This deck carries the flight controller and the satellite receiver of a drone above its power board. Positions are in mm from the hub's centre, x to the side and y forward.

- It stands on four posts at (±54, ±31), tapped M3, 25 mm above the board.
- The flight controller, 44 × 70 mm and 60 g, stands on four rubber dampers at (±16, ±27), each held by an M3 screw from below.
- The receiver's bridge is 24 mm wide. Its feet lie between x = 30 and 46 on each side, with M3 screws and nuts at (±40, 0).
- Power plugs, 8 × 16 mm and 24 mm high, stand on the board at (±60, 0), with small signal plugs at (62, 15) and (-62, -15). Their leads leave upward, and all must be pulled from above.
- It must pass a 172 mm round opening.
- Quantity: 60 a year.

Everything bolts to one level, so a flat sheet is enough. It is laser-cut from 1.5 mm aluminium and anodised, with no bends.

The outline is 120 × 74 mm, 6 mm beyond the post centres each way. Its diagonal stays well inside the 172 mm opening.

The side plugs decide the shape. The power plugs end only 1 mm below the deck, so a closed sheet would leave no room for their leads. I cut a notch into each side from x = 48 outward, 46 mm wide. Power and signal plugs stand free in it and lift straight out. The bridge's feet end at x = 46, so they still rest fully on metal.

All ten holes are 3.4 mm, for M3. The middle has a 44 × 36 mm opening, which leaves 7 mm of sheet beside the damper holes.

CAD program (OpenSCAD, mm):

```openscad
// Avionics deck.

$fn = 96;

POST_XY = [54, 31];
DECK_T = 1.5;
DAMPER_XY = [16, 27];
BRIDGE_SCREW_X = 40;
DECK_NOTCH = [48, 23];
SIDES = [1, -1];

function corners(x, y) = [[x, y], [-x, y], [-x, -y], [x, -y]];

module rounded_rectangle(w, h, r) {
    offset(r = r)
        square([w - 2 * r, h - 2 * r], center = true);
}

x = POST_XY[0] + 6;
y = POST_XY[1] + 6;

linear_extrude(height = DECK_T)
    difference() {
        rounded_rectangle(2 * x, 2 * y, 6);
        rounded_rectangle(44, 36, 8);

        // over the sockets of the side arms
        for (s = SIDES)
            translate([s * (DECK_NOTCH[0] + 15), 0])
                rounded_rectangle(30, 2 * DECK_NOTCH[1], 5);

        for (p = concat(corners(POST_XY[0], POST_XY[1]),
                        corners(DAMPER_XY[0], DAMPER_XY[1]),
                        [for (s = SIDES) [s * BRIDGE_SCREW_X, 0]]))
            translate(p)
                circle(r = 1.7);
    }
```
